We need a see-through guard over two test stations on a table, 20 a year. It is lowered from above. Measure from the table, the track's middle and the electrodes' line.

It must cover at least from 400 mm downstream to 160 upstream. Bridges inside reach ±233, and a moving plate 265 high. Separate flat end walls are bonded in later. The table has M5 threads at ±277, located 399 and 79 downstream and 141 upstream.

On the electrodes' line a cylinder sticks out through each side, 44 mm wide, its fittings up to 264 high and its hose 31 upstream. What stays open beneath it gets a separate filler.

Two upright cylinders, 62 mm square, rise to 295. They stand at ±141 and slide 25 inward; their fittings reach 59 downstream. Leave 25 mm beside them in the direction of movement, so that no finger is caught.

Operators must see through it and the end walls are bonded, so it is clear acrylic, which cements well. At 20 a year a mould makes no sense: one 5 mm sheet is laser-cut and bent hot over a form, first the feet and then the walls, with 5 mm inside radii. Cement would craze the stressed edges and bends, so the hood is annealed at 80 °C before the end walls are bonded in.

Outside it is 495 mm wide, 280 high and 600 long. That leaves 9.5 mm beside the bridges and 10 mm over the moving plate. Feet of 50 mm carry six 6.5 mm holes, wide for M5, so that the acrylic isn't strained.

The side cylinders are in place when the hood comes down, so their slots are open at the bottom. They are 70 mm wide and 268 high, and cut through the feet as well.

The roof windows run from 58 to 200 mm either side of the middle. The sliding cylinders cover 85 to 172, which leaves 27 and 28 mm at the ends of travel.

CAD program (CadQuery, mm):

```python
"""Hood. y = 0 lies on the electrodes."""

import cadquery as cq

POLE_Y = 9
TRIP_Y = 790
ELECTRODE_Y = TRIP_Y + POLE_Y  # the electrodes' line, from the table's discharge end, like HOOD_FROM, HOOD_TO and HOOD_SCREWS_Y
HOOD_X, HOOD_H, HOOD_T, HOOD_FOOT, HOOD_BEND = 247.5, 280, 5, 50, 5
HOOD_FROM, HOOD_TO = 370, 970
HOOD_SLOT_W = 70
HOOD_SLOT_H = 268
HOOD_WINDOW = (58, 200, -70, 38)  # x from, to, y from, to: the clamp cylinders pass the roof, with room for a finger at both ends of their travel
HOOD_SCREW_X, HOOD_SCREWS_Y = 277, (400, 720, 940)
HOOD_HOLE = 6.5

x0, x1, y0, y1 = HOOD_WINDOW
inside, outside = HOOD_BEND, HOOD_BEND + HOOD_T  # bend radii

# The right half of the bent strip, from the middle of the roof to the foot and back
half = (
    cq.Workplane("XZ", origin=(0, HOOD_TO - ELECTRODE_Y, 0))
    .moveTo(0, HOOD_H)
    .lineTo(HOOD_X - outside, HOOD_H)
    .tangentArcPoint((outside, -outside))
    .lineTo(HOOD_X, HOOD_T + inside)
    .tangentArcPoint((inside, -inside))
    .lineTo(HOOD_X + HOOD_FOOT, HOOD_T)
    .lineTo(HOOD_X + HOOD_FOOT, 0)
    .lineTo(HOOD_X - HOOD_T + outside, 0)
    .tangentArcPoint((-outside, outside))
    .lineTo(HOOD_X - HOOD_T, HOOD_H - HOOD_T - inside)
    .tangentArcPoint((-inside, inside))
    .lineTo(0, HOOD_H - HOOD_T)
    .close()
    .extrude(HOOD_TO - HOOD_FROM)
)

slot = (
    cq.Workplane("XY")
    .box(2 * HOOD_X, HOOD_SLOT_W, HOOD_SLOT_H + 10, centered=(False, True, False))
    .edges("|X")
    .fillet(5)
    .translate((0, 0, -10))
)

window = (
    cq.Workplane("XY")
    .box(x1 - x0, y1 - y0, HOOD_T, centered=False)
    .edges("|Z")
    .fillet(5)
    .translate((x0, y0, HOOD_H - HOOD_T))
)

screws = (
    cq.Workplane("XY")
    .pushPoints([(HOOD_SCREW_X, y - ELECTRODE_Y) for y in HOOD_SCREWS_Y])
    .circle(HOOD_HOLE / 2)
    .extrude(HOOD_T)
)

hood = half.cut(slot).cut(window).cut(screws).mirror("YZ", union=True)

result = hood
```
